Two identical plates, 10 mm apart, grip the six 10 mm square arms of a small hexacopter; 600 are needed a year. From the hub's centre, arms lie every 60 degrees from 30 degrees, with M3 screws at radii 18 and 46 mm and M2.5 screws at 68 mm along and 7 mm to either side. Further M3 screws sit at (±48, ±42) mm and at radius 21 mm at 60, 120, 240 and 300 degrees. Three M2.5 screws for a cover sit at radius 64 mm at 70, 190 and 310 degrees. Leads need 18 mm grommet holes at the centre and at radius 50 mm at 60 and 300 degrees. Plugs 10 mm wide must pass at radius 33 mm at 60, 240 and 300 degrees, and cable ties beside each arm. The cover leaves 150 mm inside. Each arm lifts with 8 N at 270 mm, in dry air, close to soldered boards.

The plate is flat and full of holes, so it is drilled and routed from sheet. Phenolic laminate is light and does not conduct beside the soldered boards. One drawing serves both plates: each carries every hole, including some that only the other plate uses.

At 148 mm across it clears the cover by 1 mm all round and leaves about 4 mm of material outside the rim screws. An arm's lift presses on one plate at the rim and on the other near the centre, with 8 × 196 / 56 = 28 N at the inner screw. Sharing the load between two plates lets each be 1.5 mm thick.

The plug ways are 13 by 7 mm slots, set across the radius. Slots of 14 by 4 mm on both sides of each arm pass the ties. Two further 18 mm windows, at 120 and 240 degrees, complete the ring of four.

The model, in CadQuery:

```python
"""Centre plate."""

from math import cos, radians, sin
import cadquery as cq

PLATE_D, PLATE_T = 148, 1.5
ROOT_SCREWS = (18, 46)  # along the arm
EDGE_R, EDGE_SPREAD = 68, 7  # the two screws beside each arm
WINDOW_R, WINDOW_D = 50, 18
VENT_R, VENT_SPREAD, VENT = 51, 11, (14, 4)
DUCT_R, DUCT, DUCT_ANGLES = 33, (13, 7), (60, 240, 300)  # cable ways that pass a 10 mm plug
M25_HOLE = 2.7
M3_HOLE = 3.2
DOME_SCREWS = (310, 70, 190)
BLOCK_SCREW_R = 64
POWER_SCREW_R = 21
POWER_ANGLES = (60, 120, 240, 300)
POSTS = (96, 84)
BOTH = (1, -1)


def polar(radius, angle):
    return radius * cos(radians(angle)), radius * sin(radians(angle))


plate = cq.Workplane("XY").circle(PLATE_D / 2).circle(WINDOW_D / 2).extrude(PLATE_T)

arm_holes = (
    cq.Workplane("XY")
    .pushPoints([(r, 0) for r in ROOT_SCREWS])
    .circle(M3_HOLE / 2)
    .extrude(PLATE_T)
    .pushPoints([(EDGE_R, s * EDGE_SPREAD) for s in BOTH])
    .circle(M25_HOLE / 2)
    .extrude(PLATE_T)
    .pushPoints([(VENT_R, s * VENT_SPREAD) for s in BOTH])
    .slot2D(*VENT)
    .extrude(PLATE_T)
)
for angle in range(30, 390, 60):
    plate = plate.cut(arm_holes.rotate((0, 0, 0), (0, 0, 1), angle))

for angle in DUCT_ANGLES:
    duct = cq.Workplane("XY").center(*polar(DUCT_R, angle)).slot2D(*DUCT, angle + 90)
    plate = plate.cut(duct.extrude(PLATE_T))

result = (
    plate.pushPoints([polar(WINDOW_R, a) for a in POWER_ANGLES])
    .circle(WINDOW_D / 2)
    .cutBlind(PLATE_T)
    .pushPoints([polar(POWER_SCREW_R, a) for a in POWER_ANGLES])
    .circle(M3_HOLE / 2)
    .cutBlind(PLATE_T)
    .rarray(*POSTS, 2, 2)
    .circle(M3_HOLE / 2)
    .cutBlind(PLATE_T)
    .pushPoints([polar(BLOCK_SCREW_R, a) for a in DOME_SCREWS])
    .circle(M25_HOLE / 2)
    .cutBlind(PLATE_T)
)
```
